A robot's hand has two fingers, each on its own servo. The palm joins both servos to the wrist.

- Datum: the wrist hub's end face, z toward the fingertips. The hub has a 9.8 mm spigot, 1.5 mm high, and eight M2.5 screws on a 22 mm circle.
- The finger axes are at z = 45 mm, 24 mm to each side.
- Each servo is 36 mm wide and 31 mm thick, and reaches back to z = 6. Both faces have M2.5 threads at ±15 mm from its axis, at z = 29 and 12.
- Discs 22 mm across turn on both faces round each finger axis. The fingers' ears run on them, 20.6 mm from the servo's middle plane.
- The wrist can twist the hand with 7.3 N m. The load is 0.5 kg, 94 mm beyond the finger axes.
- Bent widths vary by up to 0.3 mm.

Both servos have threads in two parallel faces, so a channel that holds them between its legs is the shortest way to the wrist. It is laser-cut from 2 mm 5052-H32 and bent.

The channel is 31.3 mm wide inside: 0.3 mm over the servos for the brake's scatter, which the screws draw in. It is 86 mm long and takes both servos side by side. The legs end at z = 33, 1 mm short of the turning discs, and are notched between the upper screws. Outside they measure 35.3 mm, so low screw heads still pass inside the fingers' ears.

Eight screws hold the web to the hub, with 7.3 / (8 × 0.011) = 83 N each at full twist. Their heads fit under the servos' tails. The outermost holes come within about 1 mm of the bends, so the screw holes are drilled after bending, when they can't be pulled out of shape.

The model, in CadQuery:

```python
"""Palm."""

import cadquery as cq

CLEAR = {2: 2.4, 2.5: 2.9, 3: 3.4, 4: 4.5, 5: 5.5, 6: 6.6, 8: 8.5}  # clearance drills
SHEET = 2  # brackets and covers; the inner bend radius equals it
FORK_PLAY = 0.3  # a bent fork is so much wider than what it takes, the brake's scatter; its screws spring the legs home
SIDES = (-1, 1)  # right, left


class Servo:
    def __init__(self, width, thick, horn_d, pilot, circle, screw, lug_x, lug_rows):
        self.width = width
        self.thick = thick
        self.horn_d = horn_d
        self.pilot = pilot
        self.circle = circle
        self.screw = screw
        self.lug_x = lug_x
        self.lug_rows = lug_rows


MIDDLE = Servo(width=40, thick=36, horn_d=28, pilot=10, circle=22, screw=2.5, lug_x=17, lug_rows=(22, 44))
SMALL = Servo(width=36, thick=31, horn_d=22, pilot=8, circle=16, screw=2, lug_x=15, lug_rows=(16, 33))
HORN = 5  # a horn or an idler stands so far off the case
HORN_SCREWS = 8  # in every large and middle horn; they hold 12 N m
LUG_SCREW = 2.5
HORN_HUB_WEB = 4
PALM_REACH = 134
HORN_ROOM = 2  # on a horn's diameter: the bracket that holds its servo stops half of this short of the horn
YOKE_DROP = 44
HORN_DROP = YOKE_DROP + MIDDLE.thick + HORN + HORN_HUB_WEB  # joint axis to the face of the next horn's hub
FINGER_Y = 24


def lugs(servo):
    """The four lug threads in each face of a servo. Its output is at the origin, its tail toward -y."""
    return [(s * servo.lug_x, -row) for row in servo.lug_rows for s in SIDES]


def channel(inside, length, height, t=SHEET, radius=SHEET):
    """A U along x: its web lies on z = 0, its legs rise at both sides."""
    outer = (
        cq.Workplane("XY")
        .box(length, inside + 2 * t, height, centered=(True, True, False))
        .edges("|X and <Z")
        .fillet(radius + t)
    )
    inner = (
        cq.Workplane("XY", origin=(0, 0, t))
        .box(length + 2, inside, height, centered=(True, True, False))
        .edges("|X and <Z")
        .fillet(radius)
    )
    return outer.cut(inner)


def holder_legs(servo, axis_z, centres, depth):
    """Legs that hold servos by their lugs, tail to the web, and stop short of their horns."""
    top, floor, prong = axis_z - servo.horn_d / 2 - HORN_ROOM / 2, axis_z - servo.lug_rows[1] + 7, servo.lug_x - 5
    half = max(centres) + servo.width / 2 + 1
    legs = cq.Workplane("XY").box(2 * half, depth, top, centered=(True, True, False))
    notch = (
        cq.Workplane("XY")
        .box(2 * prong, depth + 2, top - floor, centered=(True, True, False))
        .edges("|Y and <Z")
        .fillet(4)
    )
    for x in centres:
        legs = legs.cut(notch.translate((x, 0, floor)))
    return legs.edges("|Y and >Z").fillet(2)


axis = PALM_REACH - HORN_DROP
inside = SMALL.thick + FORK_PLAY
legs = holder_legs(SMALL, axis, (-FINGER_Y, FINGER_Y), 2 * inside)
size = legs.val().BoundingBox()

lug_holes = (
    cq.Workplane("XZ")
    .pushPoints([(s * FINGER_Y + x, axis + y) for s in SIDES for x, y in lugs(SMALL)])
    .circle(CLEAR[LUG_SCREW] / 2)
    .extrude(inside, both=True)
)

# The screws of a horn, and the pilot's hole. It takes a hub's spigot, or a pin that centres the yoke on the horn while the screws go in.
horn_screws = (
    cq.Workplane("XY")
    .polarArray(MIDDLE.circle / 2, 45, 360, HORN_SCREWS)
    .circle(CLEAR[MIDDLE.screw] / 2)
    .extrude(2 * SHEET, both=True)
)
pilot = cq.Workplane("XY").circle(MIDDLE.pilot / 2).extrude(2 * SHEET, both=True)

palm = (
    channel(inside, size.xlen + 2, size.zmax + 1)
    .intersect(legs)
    .cut(lug_holes)
    .cut(horn_screws)
    .cut(pilot)
)

result = palm
```
